In a robot's gripper one part must hold a small gearmotor and a worm shaft in line with each other and place both in the case. The origin is a 3 mm dowel in the case's wall, at the height of the seat, which is five flat pads round the four screws and a second dowel; this one stands at x = 32.5 mm, and screws come through the case at x = 0, y = ±10 (M5) and x = −13, y = ±10 (M3). Both axes run along y, 21 mm below the seat: the worm shaft at x = 29, in two bearings 13 mm across and 5 wide whose outer faces are at y = ±19.5, each loaded by 113 N along x, and the motor at x = 6.5, 22 mm across, with its face at y = 2, a 10 mm pilot 2 mm high and three M2 holes on a 17 mm circle, driving gears that start at y = 6. Outside the bearings the shaft's two worms drive toothed sectors, which swing within 24.6 mm of their pivots in the case at x = 60.5, y = ±29; 3,000 frames are needed a year.

The gears mesh well only if the two axes stay 22.5 mm apart and parallel, so motor and bearings share one piece. It is milled from a 6061-T6 block, which needs no casting tool and no draft on the seats.

A 5 mm plate lies on the case's seat, with threads for the four screws and reamed holes for both dowels. Two cheeks 5.8 mm thick hang from it. The bearing seats are bored from outside, 5 mm deep, and leave a 0.8 mm lip behind each bearing. The cheeks are 17 mm wide along the load: 113 N at 16 mm below the plate gives about 6.5 MPa. Their rounded front corners clear the sectors by 0.6 mm.

The motor hangs on a 3 mm shelf with a reamed hole for its pilot. Its screws are countersunk, because the gears start only 1 mm beyond the shelf.

The model, in CadQuery:

```python
"""Drive frame. The origin lies level with the two axes, 21 below the seat, and 2.5 from the first dowel toward the second; z points up to the seat."""

import cadquery as cq

SNUG = 0.005
CLEAR = {2: 2.2, 3: 3.4, 4: 4.5, 5: 5.5, 6: 6.6, 8: 9}
CRANK_PIVOT = (58, 29)
FRAME_DOWEL = (-2.5, 0)
FRONT_DOWEL = (30, 0)  # with the other it fixes the worms' centre distance
FRAME_SEAT, FRAME_T, FRAME_REAR, FRAME_SCREWS = 21, 5, -20.5, {(-2.5, 10): 5, (-2.5, -10): 5, (-15.5, 10): 3, (-15.5, -10): 3}
WORM_MODULE = 1.5
WORM_R = 9
WORM_BEARING = (4.1, 6.5, 5)
SECTOR_TEETH = 30
SPUR_MODULE = 0.5
WHEEL_TEETH = 54
PINION_TEETH = 36
SHELF = (13.7, 19.5)
MOTOR_FACE = 2
MOTOR_SHELF = 5
MOTOR_R = 11
MOTOR_CIRCLE = 8.5
SECTOR_R = WORM_MODULE * SECTOR_TEETH / 2
WORM_X = CRANK_PIVOT[0] - SECTOR_R - WORM_R
MOTOR_X = WORM_X - SPUR_MODULE * (WHEEL_TEETH + PINION_TEETH) / 2


def oblong(x0, x1, y0, y1, z0, radius):
    """A block from z0 up to the seat, with rounded upright edges."""
    return (
        cq.Workplane("XY", origin=((x0 + x1) / 2, (y0 + y1) / 2, z0))
        .rect(x1 - x0, y1 - y0)
        .extrude(FRAME_SEAT - z0)
        .edges("|Z")
        .fillet(radius)
    )


def drive_frame_blank():
    half = WORM_BEARING[1] + 2
    blank = oblong(FRAME_REAR, WORM_X + half, -SHELF[1], SHELF[1], FRAME_SEAT - FRAME_T, 1)
    for side in (1, -1):
        y0, y1 = sorted(side * y for y in SHELF)
        blank = blank.union(oblong(WORM_X - half, WORM_X + half, y0, y1, -half, 1))
    reach = MOTOR_R + 0.7
    return blank.union(oblong(MOTOR_X - reach, MOTOR_X + reach, MOTOR_FACE, MOTOR_SHELF, -reach, 1))


def make_drive_frame():
    drive_frame = drive_frame_blank()

    # screws and dowels in the seat
    seat_plane = cq.Workplane("XY", origin=(0, 0, FRAME_SEAT))
    for p, d in FRAME_SCREWS.items():
        drive_frame = drive_frame.copyWorkplane(seat_plane).pushPoints([p]).hole(d, FRAME_T)
    drive_frame = drive_frame.copyWorkplane(seat_plane).pushPoints([FRAME_DOWEL, FRONT_DOWEL]).hole(3.03, FRAME_T)

    # worm bearings, each let in from outside
    _, seat, width = WORM_BEARING
    for side in (1, -1):
        mouth = cq.Workplane(cq.Plane((WORM_X, side * SHELF[1], 0), (1, 0, 0), (0, side, 0)))
        drive_frame = (
            drive_frame.copyWorkplane(mouth)
            .pushPoints([(0, 0)])
            .cboreHole(2 * seat - 1.5, 2 * (seat - SNUG), width, SHELF[1] - SHELF[0])
        )

    # motor boss and its countersunk screws
    shelf = MOTOR_SHELF - MOTOR_FACE
    motor_plane = cq.Workplane(cq.Plane((MOTOR_X, MOTOR_SHELF, 0), (1, 0, 0), (0, 1, 0)))
    drive_frame = drive_frame.copyWorkplane(motor_plane).pushPoints([(0, 0)]).hole(10, shelf)
    return (
        drive_frame.copyWorkplane(motor_plane)
        .polarArray(MOTOR_CIRCLE, 90, 360, 3)
        .cskHole(CLEAR[2], 2.24 * 2, 90, shelf)
    )


result = make_drive_frame()
```
